A server tray slides between two tracks with 0.4 mm of side play. A spring in each of its side rails should stop rattle, drain static, and hold the tray against the right track.

1. The same spring goes in both rails: 1,000,000 a year.
2. Datum: the outer face of the steel wall behind the rail. The left rail's running face is 1.4 mm out, the right one's 2.2.
3. Each rail has a window 21.4 long and 4.5 wide. Behind it, against the wall, is a bed 29.4 long and 0.3 deep.
4. With the tray against the right track, the left spring must push at least 1 N harder than the right one, and neither more than 5 N.
5. The track slides over it lengthwise in both directions. It may be pressed flush with the rail.
6. It must stay in place without a fastener of its own.

The two rails differ in thickness by 0.8 mm, and that difference can do the sorting: one spring stands further out of the thinner rail.

It is a shallow arch of stainless spring steel 301, 0.15 mm thick and 4 wide, formed on a multi-slide. Its crown is 2.7 mm from the wall, so it stands 1.3 mm out of the left rail and 0.5 out of the right.

The feet, 3 mm long, are trapped between rail and wall, so the 22 mm span bends as a beam held at both ends: 192EI/L³ = 3.9 N/mm. Against the right track the right spring is flush and gives 2.0 N. The left one, still 0.4 mm out, gives 0.9 × 3.9 = 3.5 N. The feet have 0.15 mm of play, which takes roughly 1 N off each but leaves the difference.

The slopes are about 14° and the crown is rounded at 8 mm, so the track rides over it either way. Pressing the left one flush is its hardest case and is to be tested.

The part in FreeCAD (millimetres):

```python
"""Rail spring."""

import math

import FreeCAD as App
import Part
from FreeCAD import Vector

LEAF_T = 0.15
LEAF_R = 1
LEAF_W = 4
LEAF_SPAN = 22
LEAF_FOOT = 3
LEAF_RISE = 2.9
LEAF_SECTION = [(LEAF_T / 2, -LEAF_SPAN / 2 - LEAF_FOOT), (LEAF_T / 2, -LEAF_SPAN / 2, LEAF_R), (LEAF_RISE, 0, 8),
                (LEAF_T / 2, LEAF_SPAN / 2, LEAF_R), (LEAF_T / 2, LEAF_SPAN / 2 + LEAF_FOOT)]


def side(section, t, offset):
    """Points along the strip at offset from its middle line: both ends, and the start, middle and end of each bend."""
    points = [Vector(p[0], p[1], 0) for p in section]
    dirs = [(b - a).normalize() for a, b in zip(points, points[1:])]

    def shifted(point, along):
        return point + Vector(-along.y, along.x, 0) * offset

    line = [shifted(points[0], dirs[0])]
    for p, corner, d1, d2 in zip(section[1:-1], points[1:-1], dirs, dirs[1:]):
        radius = p[2] + t / 2
        half = d1.getAngle(d2) / 2
        setback = radius * math.tan(half)
        middle = corner + (d2 - d1).normalize() * (radius / math.cos(half) - radius)
        line += [
            shifted(corner - d1 * setback, d1),
            shifted(middle, (d1 + d2).normalize()),
            shifted(corner + d2 * setback, d2),
        ]
    line.append(shifted(points[-1], dirs[-1]))
    return line


def bent(section, t, w):
    """A strip t thick and w wide; section lists points on its middle line, with the inside radius at each bend."""
    there = side(section, t, t / 2)
    back = side(section, t, -t / 2)[::-1]
    curves = []
    for line, other in ((there, back), (back, there)):
        start = line[0]
        for i in range(1, len(line) - 1, 3):
            curves.append(Part.LineSegment(start, line[i]))
            curves.append(Part.Arc(line[i], line[i + 1], line[i + 2]))
            start = line[i + 2]
        curves.append(Part.LineSegment(start, line[-1]))
        curves.append(Part.LineSegment(line[-1], other[0]))
    face = Part.Face(Part.Wire([c.toShape() for c in curves]))
    face.translate(Vector(0, 0, -w / 2))
    return face.extrude(Vector(0, 0, w))


result = bent(LEAF_SECTION, LEAF_T, LEAF_W)
Part.show(result)
```
